Close the open end of a milled aluminium connector box, so that fingers and dust stay away from 24 V solder joints, yet a technician can open it to replace a socket. The box's end face is 60 mm wide and 71 mm high, with walls 3 mm thick; measured from its vertical centreline and lower edge, a solid rib on each side widens the wall to between 21 and 30 mm out, from 20 to 44 mm up, and is 25 mm deep. Nothing presses on the cover, it is taken off with the box before any bake, and one is needed for each of 60 products a year.

A flat plate is enough here, as the cover carries no load. It is laser cut from 2 mm 5052-H32 sheet, with the box's own outline of 60 x 71 mm, and black anodised.

Only the two ribs have metal for threads, so the four M2.5 screws sit there: 25.5 mm from the centreline, in the middle of each rib's width, and 24 and 40 mm above the lower edge. Their countersinks are 5.6 mm across and (5.6 - 2.9)/2 = 1.35 mm deep, so the 2 mm sheet takes the heads flush.

With flush screws and edges level with the box, there is nothing to grip when the lid sticks. A notch in one side, 2 mm wide and 2 mm deep, lets a small screwdriver in. It lies 55 mm up, clear of the rib, over the 3 mm wall, so 1 mm of wall is still covered and the box stays closed.

The model, in build123d:

```python
"""Lid. The origin is on the box's vertical centreline, 22 mm above its lower edge; y points up, and z out of the box from its end face. The names in PRY_Z and LID_SCREWS follow the whole product's axes instead: y across the box, z up."""

from build123d import *

CLEAR = {2: 2.4, 2.5: 2.9, 3: 3.4, 4: 4.5}
SINK = 2.24  # ISO 10642 head over thread diameter
PLATE_T = 2
BOX_W = 60
BOX_LOW = -22
BOX_HIGH = 49
PRY_Z = 33
LID_SCREWS = [(y, z) for y in (-25.5, 25.5) for z in (2, 18)]


def countersunk(d, depth):
    CounterSinkHole(CLEAR[d] / 2, SINK * d / 2, depth, 90)


def box_outline():
    with BuildSketch() as outline, Locations((0, (BOX_LOW + BOX_HIGH) / 2)):
        Rectangle(BOX_W, BOX_HIGH - BOX_LOW)
    return outline.sketch


def lid_outline():
    with BuildSketch() as outline:
        add(box_outline())
        with Locations((-BOX_W / 2, PRY_Z)):
            Rectangle(2 * PLATE_T, PLATE_T, mode=Mode.SUBTRACT)
    return outline.sketch


with BuildPart() as lid:
    extrude(lid_outline(), PLATE_T)
    with Locations((0, 0, PLATE_T)), Locations(*LID_SCREWS):
        countersunk(2.5, PLATE_T)

result = lid.part
```
